A gripper's cylinder is open at the bottom. This part closes it, carries the return springs and sits on the robot's plate. Heights are from that plate.

1. The cylinder body, 102 across, meets it at 28.85 through a gasket with an 80.4 bore.
2. Six M5 cap screws from below, at radius 45, 24° to each side of 90, 210 and 330°, pull it to the body. The three at 114, 234 and 354° are 55 long: they hold in their threads while the springs are still slack and the part stands 33 off, draw the joint shut, and let it down for service, last of the six to come out.
3. Robot bolts M6 pass through at 30, 150 and 270°; 5 mm pins enter from both faces at 12 and 168°. All are at radius 45.
4. The piston's skirt, 76 across, must stop at 11. Its hub, 20 across, then reaches 7.3, and a 14 mm screw head 2.9.
5. Six spring pairs, 22 across, sit at height 2.3, radius 25.4, from 78.5° in steps of 60°; 275 N each.
6. Air at 6.5 bar passes between body and plate at radius 44, 246 and 294°, and M5 plugs must be able to close it at the plate; only 246° feeds the inside.
7. Switch leads drop at radius 51 under 90, 210 and 330°, and at radius 45, 3 mm to each side of 48.5°.
8. Switch brackets, 20 wide, sit on the body at 90, 210 and 330°, from radius 49 outward, and reach down to 28.3.

Keep it light. Yearly need: 600.

A turned cup in 7075 aluminium keeps the weight down, and hard anodising protects the face that the piston strikes.

The cup is 78 across, 1 mm clear of the skirt all round, and its floor at 11 is the piston's lower stop. A well of 21 lets the hub and screw head go deeper; the head stays 0.6 above the 2.3 floor. Six pockets of 22.8 go down to the same height. Their mouths are chamfered by 2, because the springs' free ends have to find them blind.

The screw heads sink 10 deep from the mounting face. That ends below the cup's floor, so the 9.5 counterbores never thin the cup's wall.

Both air holes are tapped M5 for plugs. A notch 4 wide and 4 deep in the top face leads only the 246° hole inside. Round reliefs of 13 and a notch of 12 let the switch leads out.

The model, in CadQuery:

```python
"""Spring extension."""

from math import cos, radians, sin, tan
import cadquery as cq

HEIGHT = 79.3
BASE_D = 102
JAW_ANGLES = (90, 210, 330)
SIDE_ANGLES = (30, 150, 270)
LEAD, EDGE = 0.3, 0.5  # chamfers: mouths of small holes; edges and large bores
POINT = tan(radians(31))  # height of a drill's point over its radius
M5 = (5, 0.8, 4.2)
HOUSING_H = 50
SEAM = HEIGHT - HOUSING_H
BOLT_R = 45
BOLT_D = 6.6
AIR_R, AIR_D, AIR_SPREAD = 44, 3, 24
AIR_A, AIR_B = 270 - AIR_SPREAD, 270 + AIR_SPREAD
AIR_NOTCH_W, AIR_NOTCH_DEPTH = 4, 4  # leads A under the piston
PLUG_THREAD = 7
PLUG_DRILL = 9
GASKET_GAP = 0.45
EXTENSION_H, SEAM_EDGE = SEAM - GASKET_GAP, 0.2
CUP_D, CUP_FLOOR = 78, 11  # the floor stops the lowered piston
WELL_D, FLOOR_T = 21, 2.3  # room for the piston's hub and screw; floor under it and under the springs
SCREW_SPREAD = 24
SCREW_SEAT = 10
SCREW_HOLE_D = 5.5
SCREW_SINK_D = 9.5
SCREW_ANGLES = [a + s * SCREW_SPREAD for s in (-1, 1) for a in JAW_ANGLES]
DOWEL_ANGLES = (12, 168)
DOWEL_D = 5
SLIP = 0.03
SENSOR_R = 51
RELIEF_D = 13
SEAT_R = 49
BRACKET_T = 8
BRACKET_STEP = 0.8  # the flat seat of the switch brackets runs on this far into the extension
SWITCH_ANGLE = 48.5
NOTCH_W = 12
NOTCH_LOW_R = 42.5
NOTCH_CORNER = 3.5
SPRING_R, SPRING_POCKET_D, SPRING_LEAD = 25.4, 22.8, 2  # the wide lead-in of the extension's pockets finds the springs' free ends
SPRING_ANGLES = [SWITCH_ANGLE + 30 + 60 * k for k in range(6)]


def polar(r, angle):
    """The point r out along angle."""
    a = radians(angle)
    return r * cos(a), r * sin(a)


def under(tool):
    """The tool turned over, to cut upwards from an underside."""
    return tool.rotate((0, 0, 0), (1, 0, 0), 180)


def turned(points):
    """The solid that the (radius, height) points sweep about z."""
    return cq.Workplane("XZ").polyline(points).close().revolve(360, (0, 0), (0, 1))


def hole(*steps, lead=LEAD, point=False):
    """A hole to subtract, along -z: (diameter, depth) steps, a chamfered mouth, and a flat floor or a drill's point."""
    points = [(0, 0), (steps[0][0] / 2 + lead, 0)]
    top = lead
    for d, depth in steps:
        points += [(d / 2, -top)] * bool(top) + [(d / 2, -depth)]
        top = depth
    return turned(points + [(0, -top - point * POINT * d / 2)])


def cut_at(body, tool, r, angles, z=0):
    """The body less the tool at each angle of a pitch circle."""
    for a in angles:
        body = body.cut(tool.translate((*polar(r, a), z)))
    return body


base, cup, well = BASE_D / 2, CUP_D / 2, WELL_D / 2
extension = turned([(0, 0), (base - EDGE, 0), (base, EDGE), (base, EXTENSION_H - SEAM_EDGE), (base - SEAM_EDGE, EXTENSION_H),
                    (cup + EDGE, EXTENSION_H), (cup, EXTENSION_H - EDGE), (cup, CUP_FLOOR), (well, CUP_FLOOR), (well, FLOOR_T), (0, FLOOR_T)])
extension = cut_at(extension, hole((SPRING_POCKET_D, CUP_FLOOR - FLOOR_T), lead=SPRING_LEAD), SPRING_R, SPRING_ANGLES, CUP_FLOOR)

# Reliefs for the leads of the inductive and the magnetic switches
reliefs = cq.Workplane("XY").polarArray(SENSOR_R, JAW_ANGLES[0], 360, 3).circle(RELIEF_D / 2).extrude(EXTENSION_H)
notch = (
    cq.Workplane("XY")
    .center(NOTCH_LOW_R + NOTCH_W, 0)
    .rect(2 * NOTCH_W, NOTCH_W)
    .extrude(EXTENSION_H)
    .edges("|Z")
    .fillet(NOTCH_CORNER)
    .rotate((0, 0, 0), (0, 0, 1), SWITCH_ANGLE)
)
extension = extension.cut(reliefs).cut(notch)

top = cq.Workplane("XY", origin=(0, 0, EXTENSION_H))
seats = top.polarArray(SEAT_R + BRACKET_T / 2, JAW_ANGLES[0], 360, 3).rect(BRACKET_T, BASE_D).extrude(-BRACKET_STEP)
extension = extension.cut(seats)

# Mounting face: M6 bolts and 5 mm dowels on PCD 90, screws of the joint, M5 direct air connections
extension = cut_at(extension, under(hole((BOLT_D, EXTENSION_H))), BOLT_R, SIDE_ANGLES)
extension = cut_at(extension, under(hole((DOWEL_D + SLIP, EXTENSION_H))), BOLT_R, DOWEL_ANGLES)
extension = cut_at(extension, hole((DOWEL_D + SLIP, 2 * LEAD)), BOLT_R, DOWEL_ANGLES, EXTENSION_H)
screw = hole((SCREW_SINK_D, SCREW_SEAT), (SCREW_HOLE_D, EXTENSION_H), lead=0)
extension = cut_at(extension, under(screw), BOLT_R, SCREW_ANGLES)
plug = hole((M5[0], PLUG_THREAD), (M5[2], PLUG_DRILL), point=True)
extension = cut_at(extension, under(plug), AIR_R, (AIR_A, AIR_B))
air = cq.Workplane("XY").circle(AIR_D / 2).extrude(EXTENSION_H)
extension = cut_at(extension, air, AIR_R, (AIR_A, AIR_B))
air_notch = (
    cq.Workplane("XY", origin=(0, 0, EXTENSION_H))
    .center(AIR_R - AIR_NOTCH_W, 0)
    .slot2D(3 * AIR_NOTCH_W, AIR_NOTCH_W)
    .extrude(-AIR_NOTCH_DEPTH)
    .rotate((0, 0, 0), (0, 0, 1), AIR_A)
)
extension = extension.cut(air_notch)

result = extension
```
